Shielding gas, about 15 l/min, has to be led round the contact tip of a 350 A welding torch and out over the weld. From the shoulder of a 22 mm insulating bush: the bush's M19x1 male thread ends at 13 mm; a loose ceramic diffuser rests on that end, with a flange 17.8 mm across and 4 mm thick and a nose 14.6 mm across up to 27 mm, and must be held there; the contact tip is 8 mm across, tapers to 5 mm over its last 10 mm and ends at 57 mm. The part sits close to the arc, catches spatter, is unscrewed by hand for cleaning and must reach into corners; 1,500 go out with new torches each year.

Heat and spatter decide the material. Copper carries arc heat back from the mouth, and nickel plating makes spatter easier to knock off. It is turned from tube, as every surface is round.

The part is 55 mm long, so the contact tip stands 2 mm proud and the mouth stays clear in corners. The outside matches the bush at 22 mm and tapers to 17 mm over the last 20 mm.

An M19x1 thread at the rear leaves a 1.5 mm wall. Behind it the bore steps down to 16.6 mm at 17 mm depth. This step traps the diffuser's flange against the bush, so no other fastening is needed. The diffuser's nose has 1 mm of gap all round for gas.

The bore narrows to 14 mm at the mouth. Round the 5.6 mm tip that leaves 129 mm², and 250 cm³/s flows out at about 1.9 m/s, an even, slow curtain.

The model, in CadQuery:

```python
"""Gas nozzle. The bush's shoulder is at z = 17, and the mouth looks toward +Z."""

import cadquery as cq

TAP_DRILL = {19: 18}
BUSH_THREAD = 19
THREAD_DEPTH = 15
EDGE = 0.2

# (diameter, z) outside and inside, z rising
outside = [(22, 17), (22, 52), (17, 72)]
inside = [(19.2, 17), (19.2, 20), (TAP_DRILL[19], 20), (TAP_DRILL[19], 34), (16.6, 34), (16.6, 56), (14, 70), (14, 72)]

nozzle = (
    cq.Workplane("XZ")
    .polyline([(d / 2, z) for d, z in outside + inside[::-1]])
    .close()
    .revolve(360, (0, 0, 0), (0, 1, 0))
)

# Bush thread
thread = cq.Workplane("XY", origin=(0, 0, 17)).circle(BUSH_THREAD / 2).extrude(THREAD_DEPTH)
nozzle = nozzle.cut(thread)

# Break the corners of both ends and of the step behind the thread
nozzle = nozzle.faces("<Z or >Z").edges().chamfer(EDGE)
result = nozzle.edges(
    cq.selectors.BoxSelector((-8.4, -8.4, 33.9), (8.4, 8.4, 34.1), boundingbox=True)
).chamfer(EDGE)
```
